- Purpose: fill the gap between the last lens cell and the threaded lock ring in a microscope objective's barrel, so that tightening the ring clamps the lens stack.
- Take the lock ring's front face as zero. The lens cell's flat rear face is at 7.6 mm.
- The part is loaded from the rear, through a 14 mm thread, into a 13 mm bore that starts at 1.75 mm. Rings in this bore have 0.01 mm of play on diameter.
- Light passes through a 7.6 mm opening in the lens cell and then an 8.5 mm opening in the lock ring. The part must not obstruct it or reflect stray light.
- A 100 N push on the objective's tip goes through this part along its axis.
- Dry interior, 5 to 40 C.
- One per objective, 20,000 objectives a year.

The job is to pass a clamping force squarely and stay out of the light, and a plain tube does both. It is turned from C360 brass tube, which leaves little to bore out, and then blackened.

- **Length, 7.6 mm:** fills the gap. Both ends are faced, since they carry the clamp.
- **Outside, 12.99 mm:** gives the 0.01 mm of play in the bore, so the tube stays in line with the stack. Chamfers of 0.2 mm at both ends help it past the thread and into the bore.
- **Inside, 10.5 mm:** 1 mm outside the lock ring's opening all round. A ray that goes straight through both openings cannot touch the wall.
- **Strength:** the wall is 1.2 mm thick. Inside the chamfers each end bears over about 38 mm², so 100 N gives 2.6 MPa, which is very little for brass.

The model, in build123d:

```python
"""Spacer tube."""

import math
from build123d import *

EDGE = 0.2  # broken edges
CELL_PLAY = 0.01  # off the fine-turned rim of a cell, which is graded to its bore
CELL_BORE = 13
SPACER_L, SPACER_BORE = 7.6, 10.5
CELL_D = CELL_BORE - CELL_PLAY
ON_BASE = (Align.CENTER, Align.CENTER, Align.MIN)


def bore(d, start, end):
    with Locations((0, 0, start)):
        Cylinder(d / 2, end - start, align=ON_BASE, mode=Mode.SUBTRACT)


def rims(piece, *corners):
    """The round edges at these (diameter, height) corners."""
    return [edge for edge in piece.edges().filter_by(GeomType.CIRCLE)
            if any(math.dist((2 * edge.radius, edge.arc_center.Z), corner) < 1e-3 for corner in corners)]


def tube(outer, inner, length):
    with BuildPart() as ring:
        Cylinder(outer / 2, length, align=ON_BASE)
        bore(inner, 0, length)
    return ring.part


with BuildPart() as spacer:
    add(tube(CELL_D, SPACER_BORE, SPACER_L))
    chamfer(rims(spacer, (CELL_D, 0), (CELL_D, SPACER_L)), EDGE)

result = spacer.part
```
